Every time the dust bin of a robot vacuum is put back, its air inlet must seal against the port of the well it stands in. Both faces slope at 35° to the floor and lie 1 mm apart. Measured along the slope from the port's centre, the well's round-ended port is 67 mm long and 15.9 mm wide, and the bin's inlet behind it is 60 mm long and equally wide; the seal stays on the bin. The bin is lowered straight down by hand, the blower pulls up to 8 kPa, and dusty air with hair flows through. Production needs 50,000 pieces yearly.

A hand sets the bin down, so the seal must close under little force and forgive a bin that sits slightly crooked. Closed-cell foam does both, and it doesn't soak up dust as open foam would.

I take 1.5 mm sheet for the 1 mm gap, a squeeze of one third. Because the faces slope at only 35°, the bin's downward path presses the foam more than it rubs it.

The ring is 2.3 mm wide and measures 73.6 × 22.5 mm outside. Its opening of 69 × 17.9 mm is 1 mm larger all round than the larger of the two it joins, the well's 67 × 15.9 mm port. On the bin's face no foam edge then hangs in the air stream to catch hair. On the well's face an opening of the port's own size would leave one there: the bin's inlet lies straight above the port, but the ring crosses the gap square to the slope, so its lower edge would stand 1 × tan 35° = 0.7 mm over the port. With the extra 1 mm, that edge lies 0.3 mm clear of it.

It is flat and of one thickness, so a steel-rule die cuts it from sheet.

CAD program (build123d, mm):

```python
"""Inlet gasket."""

import math
from build123d import *

DRAFT = 0.6
SLOPE = 35
PORT_L = 67
PORT_W = 13
THIN_FOAM = 1.5  # pads and gaskets in gaps of about 1
GASKET_W = 3.3  # from the port's edge to the ring's outside
PORT_CLEAR = 1  # from the port's edge to the ring's opening, as the ring lands 0.7 up the slope


def stadium(at, length, width):
    with BuildSketch() as sketch:
        with Locations(at):
            SlotOverall(length, width)
    return sketch.sketch


def prisms(sketch, z0, z1, draft=DRAFT, plane=Plane.XY):
    """The sketch at z0, extruded to z1 and narrowing by its draft."""
    solids, way = [], math.copysign(1, z1 - z0)
    for face in sketch.faces():
        solid = Solid.extrude(Pos(0, 0, z0) * face, (0, 0, z1 - z0))
        if draft:
            sides = [f for f in solid.faces() if abs(f.normal_at().Z) < 0.5]
            solid = solid.draft(sides, Plane((0, 0, z0), z_dir=(0, 0, way)), draft)
        solids.append(plane.location * solid)
    return solids


def pad(sketch, z0, z1, draft=DRAFT, plane=Plane.XY):
    add(prisms(sketch, z0, z1, draft, plane))


SLOPE_RISE = 1 / math.cos(math.radians(SLOPE))  # the length along the slope of a unit of width seen from above

port = lambda grow: stadium((0, 0), PORT_L + 2 * grow, PORT_W * SLOPE_RISE + 2 * grow)
with BuildPart() as gasket:
    pad(port(GASKET_W) - port(PORT_CLEAR), 0, THIN_FOAM, 0)

result = gasket.part
```
